- One small post does two jobs on the swinging door of a tool magazine, so 600 a year are needed for 300 magazines.
- As a spring post, it stands in a 6 mm hole in the door, a 2 mm sheet of 304. A tension spring (wire 1.3 mm, 12 mm outside, end loops 9.4 mm inside) pulls on it level, 7.5 mm above the sheet, with 11 N shut and 33 N open. The loop must not slip off.
- As a stop, it stands in a 6 mm hole in the guard, a 3 mm sheet of 304. The door's sheet lies from 2.25 to 4.25 mm above the guard, and the end of its 10 mm wide slot rests against the post with about 15 N.
- The hood's underside passes 13.75 mm above the door.
- Coolant mist and chips; no access for retightening.

Both jobs fit one turned piece, which saves a second part number. It is 304, like the sheets, so it can be plug-welded from behind and cannot work loose.

The body is 8 mm across and 12 mm high, which leaves 1.75 mm under the hood. A spigot 5.9 mm across and 2 mm long centres it; that length ends flush in the door and stays 1 mm inside the guard.

The groove for the spring runs from 5.5 to 9.5 mm up, round a 4 mm neck. The 9.4 mm loop slips over the 8 mm head and then drops behind it. Because the groove starts 1.25 mm above the door's sheet, the slot meets the full 8 mm when the post serves as a stop.

At the spigot, 33 N x 7.5 mm / 20 mm³ gives 12 MPa, so the sizes follow from handling and welding, not strength.

CAD program (CadQuery, mm):

```python
"""Post."""

import cadquery as cq

STOUT_SHEET = 2
POST_D, POST_H, POST_SPIGOT, POST_NECK, POST_GROOVE_Z, POST_GROOVE_W = 8, 12, 6, 4, 7.5, 4  # spring and stop posts

taller = 0

low = POST_GROOVE_Z + taller - POST_GROOVE_W / 2

# groove for the spring's loop
groove = (
    cq.Workplane("XY", origin=(0, 0, low))
    .circle(POST_D / 2)
    .circle(POST_NECK / 2)
    .extrude(POST_GROOVE_W)
)

post = (
    cq.Workplane("XY")
    .circle(POST_D / 2)
    .extrude(POST_H + taller)
    .faces(">Z")
    .edges()
    .chamfer(0.5)
    .faces("<Z")
    .workplane()
    .circle(POST_SPIGOT / 2 - 0.05)
    .extrude(STOUT_SHEET)
    .cut(groove)
)

result = post
```
